- Carries one finger of a three-jaw gripper and slides 35 mm outward. Radii from the gripper's centre, jaw closed; heights from the guide's floor.
- Guide: hard-coated aluminium T-slot, 60 wide up to 27, then 42 wide up to 48.5, before the coat adds 0.015 to each face.
- Drive: a rising wedge with a T-head sloping at 45°, 28 wide, 9.93 thick, on a 14 web. Its outer face meets the floor at radius 71.
- Cover: from 48.5 to 51.5, edge at radius 61.
- Finger: two M16 screws 46 apart, with 22 mm sleeves entering 6.
- M8 switch, 2 mm range: face at radius 139, height −0.6. An M5 nut block, 10 x 19.9 x 8, on a 46.5 long spindle triggers it with a land that stands 1.5 below the block, 1.1 from the switch. For the closed position the land sits on a tongue, 9.6 wide, that runs from the block out to radius 141.5. An M4 x 10 dog-point screw from the jaw's side clamps the spindle at radius 136.5.
- 5,333 N outward at height 102; 8,000 N axially; 250 Nm twist about the centre.
- Chips and coolant; greased from the outer end, M6 nipple.
- 450 a year, interchangeable.

The jaw slides, hooks and takes finger screws, so it needs hard faces over a tough core. It is milled from 16MnCr5, case hardened and ground.

Its T-section leaves 0.04 mm on each guide face; the guide's hard coat takes 0.015 of it, so 0.025 mm of play remains. Round undercuts at the neck let the grinding wheel run out. Inboard, a step passes under the cover; from radius 62 the finger pad rises to height 52, just above it.

The sloping T-slot has 11.5 mm lips and R1 roots, since every grip bends them. Horns at the inner end let the descending wedge land and draw the jaw in during assembly.

Drillings from the nipple feed shallow pockets in flanks, sole and ledges, and from there the hook.

A nest beneath holds the nut block and spindle. The notch over the switch's track is 6 mm high, so the jaw's metal in front of the switch stays 6.6 mm away, well beyond its range.

The model, in FreeCAD:

```python
"""Base jaw."""

import math

import FreeCAD as App
import Part
from FreeCAD import Vector


class Tapped:
    def __init__(self, d, pitch, core, thread, drill):
        self.d = d
        self.pitch = pitch
        self.core = core
        self.thread = thread
        self.drill = drill


DRILL_POINT = 140
LEAD_IN = 0.5
THREAD_LEAD_IN = 0.2
WEDGE_ANGLE = 45
HEIGHT = 146
TOP_Z = 142.5
SLOT_W = 42
FLOOR_Z = 94
FOOT_Z = 121
GUIDE_PLAY = 0.04  # on each ground face; the hard coat takes 0.015 of it
JAW_W = SLOT_W - 2 * GUIDE_PLAY
FOOT_W = 59.4
FOOT_H = FOOT_Z - FLOOR_Z - GUIDE_PLAY
JAW_H = HEIGHT - FLOOR_Z
STEP_H = TOP_Z - FLOOR_Z - 0.3
JAW_START = 24  # of the step, and of the foot at its full width
HORN_START, HORN_W, HORN_H = 13, 40, 46  # the lips run on past the step, so that the wedge can land on them
PAD_START, JAW_END = 62, 141.5
FACET_Y, FACET_ANGLE = 15, 8
FINGER_XS = (79, 125)
SEAT_D, SEAT_DEPTH = 22, 6  # 22 H7 for the centring sleeves, which come loose and go in with the fingers
FINGER_THREAD = Tapped(16, 2, 14, 22, 27)  # M16 for the finger screws
END_HOLE_Y, END_HOLE_Z = 13, 15
END_HOLE = Tapped(6, 1, 5, 9, 12)
UNDERCUT_D, UNDERCUT_OFFSET = 2, 0.5  # run-out for the grinding wheel at the root of the neck
GALLERY_DEPTH, RISER_X, RISER_D = 52, 91, 4
GREASE_XS, GREASE_Z, GREASE_H, GREASE_DEPTH, GREASE_R = (75, 120), 35, 6, 0.8, 20  # in the flanks
GREASE_Y, SOLE_XS, SOLE_BALL_D, LEDGE_XS, LEDGE_BALL_D = 26.5, (58, 120), 5, (48, 112), 3  # in sole and ledges
MANIFOLD_Y, MANIFOLD_BALL_D, MANIFOLD_DEPTH = 25, 8, 1.2  # across the sole
GREASE_HOLE_D, HOOK_FEED_DEPTH = 2.5, 20
HOOK_X = 71  # where the floor of the jaw's sloping T-slot meets the guide's floor
HOOK_T, LIP_DEPTH = 10, 21.5
HOOK_W, WEB_W = 28, 14
HOOK_ROOT_R, WEB_ROOT_R = 1, 2  # in the jaw's T-slot and behind the wedge's T-head; each grip bends these roots
HOOK_SIDE_PLAY = HOOK_ROOT_R + 0.1
WEB_SIDE_PLAY = WEB_ROOT_R + 0.1
NOTCH_W, NOTCH_H = 10, 6  # the switch's track: but for a block's land, no metal is within 6.6 of its face
SPINDLE_Y, SPINDLE_Z = -10, 6
BLOCK_H = 8
BLOCK_PLAY = 0.06  # to the nest's walls and roof, which keep a block from rocking
BLOCK_Z = SPINDLE_Z - BLOCK_H / 2
NEST_X, NEST_Y, NEST_H, NEST_R = (98, 129.5), (-15, NOTCH_W / 2), BLOCK_Z + BLOCK_H + BLOCK_PLAY, 3.2
CHANNEL_END = 139  # the nest runs on over the track, for the tongue
SPINDLE_BORE_D, PILOT_BORE_D, PILOT_BORE_DEPTH = 6, 3.9, 4
CLAMP_X = 136.5
CLAMP_ENTRY_D = 4.2
CLAMP_ENTRY_DEPTH = 8
CLAMP_THREAD = Tapped(4, 0.7, 3.3, 12, 13.2)


def point_length(d):
    return d / 2 / math.tan(math.radians(DRILL_POINT / 2))


def turned(profile):
    """A solid of revolution about z from its (radius, z) corners."""
    points = [Vector(r, 0, z) for r, z in profile]
    face = Part.Face(Part.makePolygon(points + points[:1]))
    return face.revolve(Vector(0, 0, 0), Vector(0, 0, 1), 360)


def ball_track(d, start, end):
    """The room that a ball sweeps along x."""
    r = d / 2
    k = r * math.sqrt(0.5)
    section = Part.Wire([
        Part.Arc(Vector(start - r, 0, 0), Vector(start - k, k, 0), Vector(start, r, 0)).toShape(),
        Part.LineSegment(Vector(start, r, 0), Vector(end, r, 0)).toShape(),
        Part.Arc(Vector(end, r, 0), Vector(end + k, k, 0), Vector(end + r, 0, 0)).toShape(),
        Part.LineSegment(Vector(end + r, 0, 0), Vector(start - r, 0, 0)).toShape(),
    ])
    return Part.Face(section).revolve(Vector(0, 0, 0), Vector(1, 0, 0), 360)


def drilled(d, depth, lead_in=0.0):
    """The room of a blind hole that runs down from z = 0 and ends in the drill's point."""
    mouth = [(d / 2 + lead_in, 0), (d / 2, -lead_in)] if lead_in else [(d / 2, 0)]
    return turned([(0, 0), *mouth, (d / 2, -depth), (0, -depth - point_length(d))])


def tapped(hole):
    """The room of a tapped hole that runs down from z = 0."""
    r, core = hole.d / 2, hole.core / 2
    return turned([(0, 0), (r + THREAD_LEAD_IN, 0), (r, -THREAD_LEAD_IN), (r, -hole.thread), (core, -hole.thread),
                   (core, -hole.drill), (0, -hole.drill - point_length(hole.core))])


def cut(part, room, places):
    """Takes a room out of the part at each place."""
    for place in places:
        part = part.cut(room.transformed(place.toMatrix()))
    return part.removeSplitter()


def pos(x, y, z, rotation=App.Rotation()):
    return App.Placement(Vector(x, y, z), rotation)


def rounded_box(length, width, height, radius, corner):
    """A box with its four upright edges rounded."""
    box = Part.makeBox(length, width, height, corner)
    upright = [e for e in box.Edges if abs(e.tangentAt(e.FirstParameter).z) > 0.9]
    return box.makeFillet(radius, upright)


FROM_X = App.Rotation(Vector(0, 1, 0), 90)
FROM_MINUS_Y = App.Rotation(Vector(1, 0, 0), 90)
FROM_BELOW = App.Rotation(Vector(1, 0, 0), 180)


def slope_plane(z):
    """Square to the run of a hook that lies along +x: x across it, y the depth from the T-slot's floor."""
    a = math.radians(WEDGE_ANGLE)
    rotation = App.Rotation(Vector(0, 1, 0), Vector(-math.cos(a), 0, -math.sin(a)),
                            Vector(-math.sin(a), 0, math.cos(a)), "ZXY")
    return App.Placement(Vector(HOOK_X, 0, z), rotation)


def jaw_outline(z):
    facet_x = JAW_END - (FOOT_W / 2 - FACET_Y) * math.tan(math.radians(FACET_ANGLE))
    side = [(JAW_END, FACET_Y), (facet_x, FOOT_W / 2), (JAW_START, FOOT_W / 2), (HORN_START, HORN_W / 2)]
    points = [Vector(x, y, z) for x, y in side] + [Vector(x, -y, z) for x, y in reversed(side)]
    return Part.Face(Part.makePolygon(points + points[:1]))


def flank_pocket(side):
    x1, x2 = GREASE_XS
    y = side * (JAW_W / 2 - GREASE_DEPTH + GREASE_R)
    low, high = y - GREASE_R, y + GREASE_R
    outline = Part.Wire([
        Part.LineSegment(Vector(x1, low, GREASE_Z), Vector(x2, low, GREASE_Z)).toShape(),
        Part.Arc(Vector(x2, low, GREASE_Z), Vector(x2 + GREASE_R, y, GREASE_Z), Vector(x2, high, GREASE_Z)).toShape(),
        Part.LineSegment(Vector(x2, high, GREASE_Z), Vector(x1, high, GREASE_Z)).toShape(),
        Part.Arc(Vector(x1, high, GREASE_Z), Vector(x1 - GREASE_R, y, GREASE_Z), Vector(x1, low, GREASE_Z)).toShape(),
    ])
    return Part.Face(outline).extrude(Vector(0, 0, GREASE_H))


def ledge_pocket(side):
    """The inner end of the axis of a ledge's grease pocket."""
    return LEDGE_XS[0], side * GREASE_Y, FOOT_H - GREASE_DEPTH + LEDGE_BALL_D / 2


# T-section with a faceted end, and a tapered nose that leads it into its guide; inboard of the raised pad it runs under the cover
foot = Part.makeBox(JAW_END, FOOT_W, FOOT_H - GUIDE_PLAY, Vector(0, -FOOT_W / 2, GUIDE_PLAY))
neck = Part.makeBox(JAW_END, JAW_W, STEP_H - GUIDE_PLAY, Vector(0, -JAW_W / 2, GUIDE_PLAY))
jaw = foot.fuse(neck).removeSplitter()
for side in (1, -1):
    root = Vector(0, side * (JAW_W / 2 + UNDERCUT_OFFSET), FOOT_H + UNDERCUT_OFFSET)
    jaw = jaw.cut(Part.makeCylinder(UNDERCUT_D / 2, JAW_END, root, Vector(1, 0, 0)))
jaw = jaw.common(jaw_outline(0).extrude(Vector(0, 0, JAW_H)))
pad = jaw_outline(STEP_H).extrude(Vector(0, 0, JAW_H - STEP_H))
pad = pad.common(Part.makeBox(JAW_END, JAW_W, JAW_H - STEP_H, Vector(PAD_START, -JAW_W / 2, STEP_H)))
jaw = jaw.fuse(pad).removeSplitter()
jaw = jaw.makeChamfer(LEAD_IN, [e for e in jaw.Edges if e.BoundBox.ZMin > JAW_H - 0.01])
jaw = jaw.cut(Part.makeBox(JAW_START, FOOT_W, JAW_H, Vector(0, -FOOT_W / 2, HORN_H)))

# Sloping inner end, with the T-slot for the wedge's hook
hook_w = HOOK_W + 2 * HOOK_SIDE_PLAY
web_w = WEB_W + 2 * WEB_SIDE_PLAY
hook = rounded_box(hook_w, HOOK_T, 2 * JAW_END, HOOK_ROOT_R, Vector(-hook_w / 2, 0, -JAW_END))
web = Part.makeBox(web_w, LIP_DEPTH, 2 * JAW_END, Vector(-web_w / 2, 0, -JAW_END))
beyond = Part.makeBox(2 * FOOT_W, JAW_H, 2 * JAW_END, Vector(-FOOT_W, LIP_DEPTH, -JAW_END))
jaw = cut(jaw, hook.fuse(web).fuse(beyond).removeSplitter(), [slope_plane(0)])

# Sleeve seats and M16 threads for the finger
seat = SEAT_D / 2
jaw = cut(jaw, turned([(0, 0), (seat + LEAD_IN, 0), (seat, -LEAD_IN), (seat, -SEAT_DEPTH), (0, -SEAT_DEPTH)]),
          [pos(x, 0, JAW_H) for x in FINGER_XS])
jaw = cut(jaw, tapped(FINGER_THREAD), [pos(x, 0, JAW_H - SEAT_DEPTH) for x in FINGER_XS])
jaw = cut(jaw, tapped(END_HOLE), [pos(JAW_END, END_HOLE_Y, END_HOLE_Z, FROM_X)])

# Grease pockets in both flanks, the sole and both ledges
for side in (1, -1):
    jaw = jaw.cut(flank_pocket(side))
jaw = cut(jaw, ball_track(SOLE_BALL_D, *SOLE_XS),
          [pos(0, side * GREASE_Y, GREASE_DEPTH - SOLE_BALL_D / 2) for side in (1, -1)])
jaw = cut(jaw, ball_track(MANIFOLD_BALL_D, -MANIFOLD_Y, MANIFOLD_Y),
          [pos(RISER_X, 0, MANIFOLD_DEPTH - MANIFOLD_BALL_D / 2, App.Rotation(Vector(0, 0, 1), 90))])
jaw = cut(jaw, ball_track(LEDGE_BALL_D, 0, LEDGE_XS[1] - LEDGE_XS[0]), [pos(*ledge_pocket(side)) for side in (1, -1)])

# Their drillings: gallery, riser, across the neck, through the foot, and from each ledge into the hook
gallery = Tapped(END_HOLE.d, END_HOLE.pitch, END_HOLE.core, END_HOLE.thread, GALLERY_DEPTH)
jaw = cut(jaw, tapped(gallery), [pos(JAW_END, -END_HOLE_Y, END_HOLE_Z, FROM_X)])
jaw = cut(jaw, drilled(RISER_D, GREASE_Z + GREASE_H / 2), [pos(RISER_X, -END_HOLE_Y, 0, FROM_BELOW)])
jaw = cut(jaw, drilled(RISER_D, SLOT_W), [pos(RISER_X, -SLOT_W / 2, GREASE_Z + GREASE_H / 2, FROM_MINUS_Y)])
jaw = cut(jaw, drilled(GREASE_HOLE_D, FOOT_H + 1), [pos(RISER_X, side * GREASE_Y, 0, FROM_BELOW) for side in (1, -1)])
jaw = cut(jaw, drilled(GREASE_HOLE_D, HOOK_FEED_DEPTH),
          [pos(*ledge_pocket(side), App.Rotation(Vector(1, 0, 0), -side * 45)) for side in (1, -1)])

# Nest for a switch block, notch over the sensor's track, bores for spindle and clamping screw
nest = rounded_box(NEST_X[1] - NEST_X[0], NEST_Y[1] - NEST_Y[0], NEST_H, NEST_R, Vector(NEST_X[0], NEST_Y[0], 0))
channel_l = 2 * (CHANNEL_END - NEST_X[1])
channel = rounded_box(channel_l, NOTCH_W, NEST_H, NEST_R, Vector(CHANNEL_END - channel_l, -NOTCH_W / 2, 0))
notch_l = JAW_END - NEST_X[1] + NEST_R
notch = Part.makeBox(2 * notch_l, NOTCH_W, NOTCH_H, Vector(JAW_END - notch_l, -NOTCH_W / 2, 0))
for room in (nest, channel, notch):
    jaw = jaw.cut(room).removeSplitter()
jaw = cut(jaw, drilled(SPINDLE_BORE_D, JAW_END - NEST_X[1] + NEST_R, THREAD_LEAD_IN),
          [pos(JAW_END, SPINDLE_Y, SPINDLE_Z, FROM_X)])
jaw = cut(jaw, drilled(PILOT_BORE_D, PILOT_BORE_DEPTH + 1), [pos(NEST_X[0] + 1, SPINDLE_Y, SPINDLE_Z, FROM_X)])
side = pos(CLAMP_X, -FOOT_W / 2, SPINDLE_Z, FROM_MINUS_Y)
jaw = cut(jaw, drilled(CLAMP_ENTRY_D, CLAMP_ENTRY_DEPTH), [side])
jaw = cut(jaw, tapped(CLAMP_THREAD), [side * pos(0, 0, -CLAMP_ENTRY_DEPTH)])

result = jaw
Part.show(result)
```
